In a torch lifter, this part sits on the head of a 25 mm ram, traps the lead screw's nut there, keeps the ram from turning and trips the two limit switches over a 100 mm stroke. From the ram's axis and head face, the nut has a 22 mm flange 3.5 mm thick with four 3.5 mm holes on a 16 mm circle, and a 10.2 mm boss 1.5 mm higher; it needs 0.25 mm of sideways float, round an 8 mm screw, and M3 screws pass through it into the ram. A bush with a 12.045 mm seat stands 28 mm right, a wall lies 19 mm behind, the roof is 13.5 mm above with 2 mm of overtravel, and switch rollers 10.9 to 13.9 mm behind the axis must be eased out to 13 mm left; the nut can push up with 390 N, and 1,500 are made a year.

Ram pilot, nut room and bush seat must line up, so they are milled in one set-up from 6061-T6 bar. Hard anodising protects the ramps that the rollers run on.

The block is 12 mm thick. A 25 mm skirt, 2 mm deep, centres it on the ram. The 22.5 mm pocket above gives the nut its 0.25 mm float and 0.2 mm of end play.

The web over the nut takes the 390 N and is 3.8 mm thick. Its lower part is recessed to 10.7 mm for the nut's boss. Its upper 2 mm close in to 8.8 mm round the lead screw, which leaves 1.9 mm beside each screw hole and a full seat under each head. The heads sit in a 2.5 mm sink and stay clear of the roof.

A boss of 9 mm radius leaves 3 mm of wall round the bush. On the other side, the cam face lies 13 mm from the axis, with a 30 degree ramp, 2.5 mm deep, at each end to lift the rollers gently.

The model, in FreeCAD:

```python
"""Guide block.

x points to the wall behind, y to the left, z up, and the ram's axis is x = y = 0.
z = 0 is the underside of the skirt, 2 mm below the ram's head face.
"""

import FreeCAD as App
import Part
from FreeCAD import Vector
from math import asin, cos, radians, sin, sqrt, tan

LEAD_IN = 0.5
EDGE = 0.3
M3_CLEAR = 3.4
NUT_D = 10.2
NUT_FLANGE_D = 22
NUT_FLANGE_H = 3.5
NUT_BOSS_H = 1.5
NUT_PCD = 16
NUT_HOLES = [(NUT_PCD / 2 * cos(radians(a)), NUT_PCD / 2 * sin(radians(a))) for a in range(45, 360, 90)]
NUT_FLOAT, NUT_END_PLAY = 0.25, 0.2  # the screws, tightened to 1.3 N m, draw the block's web part way into this end play
NUT_SEAT = NUT_D + 2 * NUT_FLOAT
RAM_D = 25
BLOCK_H, BLOCK_R, BLOCK_BOSS_R = 12, 15, 9
BLOCK_SKIRT, BLOCK_SINK, BLOCK_POCKET = 2, 2.5, NUT_FLANGE_D + 2 * NUT_FLOAT
NUT_ROOM = BLOCK_SKIRT + NUT_END_PLAY + NUT_FLANGE_H
BLOCK_BORE, BOSS_PLAY = 8.8, 0.3
BOSS_ROOM = NUT_ROOM + NUT_BOSS_H + BOSS_PLAY
CAM_X, CAM_Y = 10.3, 13
CAM_CORNER_R, CAM_ROOT_R = 0.5, 9
RAMP_DEPTH, RAMP_ANGLE = 2.5, 30
RAMP_L = RAMP_DEPTH / tan(radians(RAMP_ANGLE))
ROD_Y = -28
ROD_BUSH_SEAT = 12


def disc(d, h, z=0, centre=(0, 0)):
    return Part.makeCylinder(d / 2, h, Vector(centre[0], centre[1], z))


def round_corner(centre, r, start, end):
    """The short arc about centre from start to end."""
    middle = centre + ((start - centre) + (end - centre)).normalize() * r
    return Part.Arc(start, middle, end).toShape()


def block_outline():
    lean = asin((BLOCK_R - BLOCK_BOSS_R) / -ROD_Y)
    side = Vector(cos(lean), -sin(lean), 0)
    hub = Vector(-BLOCK_R * cos(lean), -BLOCK_R * sin(lean), 0)
    boss = Vector(BLOCK_BOSS_R * cos(lean), ROD_Y - BLOCK_BOSS_R * sin(lean), 0)
    boss_left = Vector(-boss.x, boss.y, 0)

    # The root, between the hub's arc and the cam's flat
    root_y = CAM_Y + CAM_ROOT_R
    root = Vector(sqrt((BLOCK_R + CAM_ROOT_R) ** 2 - root_y ** 2), root_y, 0)
    root_hub = root * (BLOCK_R / (BLOCK_R + CAM_ROOT_R))
    root_cam = Vector(root.x, CAM_Y, 0)

    # The cam's corner, between its flat and the leaning side
    corner_y = CAM_Y - CAM_CORNER_R
    corner = Vector((BLOCK_R - CAM_CORNER_R + corner_y * sin(lean)) / cos(lean), corner_y, 0)
    corner_cam = Vector(corner.x, CAM_Y, 0)
    corner_side = corner + side * CAM_CORNER_R

    hub_middle = Vector(-BLOCK_R * cos(radians(45)), BLOCK_R * sin(radians(45)), 0)
    edges = [
        Part.Arc(hub, hub_middle, root_hub).toShape(),
        round_corner(root, CAM_ROOT_R, root_hub, root_cam),
        Part.LineSegment(root_cam, corner_cam).toShape(),
        round_corner(corner, CAM_CORNER_R, corner_cam, corner_side),
        Part.LineSegment(corner_side, boss).toShape(),
        Part.Arc(boss, Vector(0, ROD_Y - BLOCK_BOSS_R, 0), boss_left).toShape(),
        Part.LineSegment(boss_left, hub).toShape(),
    ]
    return Part.Face(Part.Wire(edges))


block = block_outline().extrude(Vector(0, 0, BLOCK_H))
block = block.cut(disc(ROD_BUSH_SEAT, BLOCK_H, centre=(0, ROD_Y)))
block = block.cut(Part.makeCone(ROD_BUSH_SEAT / 2, ROD_BUSH_SEAT / 2 + EDGE, EDGE, Vector(0, ROD_Y, BLOCK_H - EDGE)))
block = block.cut(disc(RAM_D, BLOCK_SKIRT))
block = block.cut(Part.makeCone(RAM_D / 2 + EDGE, RAM_D / 2, EDGE))

# Room for the nut's flange and boss below, and for the screw heads above
block = block.cut(disc(BLOCK_POCKET, NUT_ROOM))
block = block.cut(disc(BLOCK_POCKET, BLOCK_SINK, BLOCK_H - BLOCK_SINK))
block = block.cut(disc(NUT_SEAT, BOSS_ROOM))
block = block.cut(disc(BLOCK_BORE, BLOCK_H))
for hole in NUT_HOLES:
    block = block.cut(disc(M3_CLEAR, BLOCK_H, centre=hole))

# The two ramps, each running out in a cone
for z, inward in ((0, RAMP_L), (BLOCK_H, -RAMP_L)):
    start = Vector(CAM_X, CAM_Y - RAMP_DEPTH, z)
    end = Vector(CAM_X, CAM_Y + LEAD_IN, z)
    tip = Vector(CAM_X, CAM_Y + LEAD_IN, z + inward * (1 + LEAD_IN / RAMP_DEPTH))
    ramp = Part.Face(Part.makePolygon([start, end, tip, start]))
    block = block.cut(ramp.extrude(Vector(BLOCK_R, 0, 0)))
    block = block.cut(ramp.revolve(end, Vector(0, 0, -1), 90))

result = block
Part.show(result)
```
